- A fixed axle on which a plastic track wheel turns freely; it also keeps the wheel on.
- Datum: outer face of the robot's side wall; distances along the axis, in mm.
- Inward: a brass insert, M2.5 x 0.45, 3.5 across and 6 long, flush with the wall.
- Outward, in order: a nylon washer, 3.7 bore, 0.5 thick; the wheel's bore, 3.75 across and 11 long; then a recess in the hub, 4.8 across, open from 11.5 to 15.4.
- The wheel needs about 0.5 of end play.
- Loads, both 8.4 from the wall: 17 N upward when someone leans on the robot, and 3.2 N steady band pull along the robot.
- Used indoors, handled by children, taken out with a small screwdriver.
- 600 a year.

The wheel must stay free however hard the axle is tightened, so this is a shoulder screw. The 3.5 mm shoulder is 12 mm long: 0.5 for the washer, 11 for the bore and 0.5 of play. It is drawn against the brass, so no plastic lies in the clamped joint.

The load adds up to 17.3 N, 9.9 mm from the first thread, or 171 N mm. The weakest section is the 1.8 mm thread relief. Even without help from the shoulder it sees 171 / 0.573 = 299 MPa, while drawn bar of this steel yields above 400.

The head is 4.5 mm across and 1.5 high. It overlaps the bore and stays sunk in the hub. A slot 0.6 mm wide takes the screwdriver. The threaded tip, 5.5 mm long with its relief, stops short of the insert's end.

All diameters are turned in line from bar. Free-cutting steel suits such small threads, and nickel plating keeps rust off.

CAD program (CadQuery, mm):

```python
"""Idler axle."""

import cadquery as cq

AXLE_D, AXLE_HEAD_D, AXLE_HEAD_H, IDLER_BORE_L, END_PLAY = 3.5, 4.5, 1.5, 11, 0.5
AXLE_THREAD = 2.5
AXLE_THREAD_L = 5.5
RELIEF_D = 1.8
RELIEF_L = 1.5
AXLE_SLOT_W, AXLE_SLOT_H, AXLE_CHAMFER, SHOULDER_EDGE = 0.6, 0.7, 0.3, 0.1
WASHER_T = 0.5
AXLE_L = WASHER_T + IDLER_BORE_L + END_PLAY


def make_idler_axle():
    """A slotted shoulder screw, M2.5 at its tip; the shoulder lies on z = 0 and is drawn against the brass insert."""
    top, c = AXLE_L + AXLE_HEAD_H, AXLE_CHAMFER
    axle = (
        cq.Workplane("XZ")
        .polyline([
            (0, -AXLE_THREAD_L), (AXLE_THREAD / 2 - c, -AXLE_THREAD_L), (AXLE_THREAD / 2, c - AXLE_THREAD_L), (AXLE_THREAD / 2, -RELIEF_L),
            (RELIEF_D / 2, -RELIEF_L), (RELIEF_D / 2, 0), (AXLE_D / 2 - SHOULDER_EDGE, 0), (AXLE_D / 2, SHOULDER_EDGE), (AXLE_D / 2, AXLE_L),
            (AXLE_HEAD_D / 2, AXLE_L), (AXLE_HEAD_D / 2, top), (0, top),
        ])
        .close()
        .revolve(360, (0, 0, 0), (0, 1, 0))
    )
    slot = (
        cq.Workplane("XY", origin=(0, 0, top - AXLE_SLOT_H))
        .rect(AXLE_HEAD_D, AXLE_SLOT_W)
        .extrude(AXLE_SLOT_H)
    )
    return axle.cut(slot)


result = make_idler_axle()
```
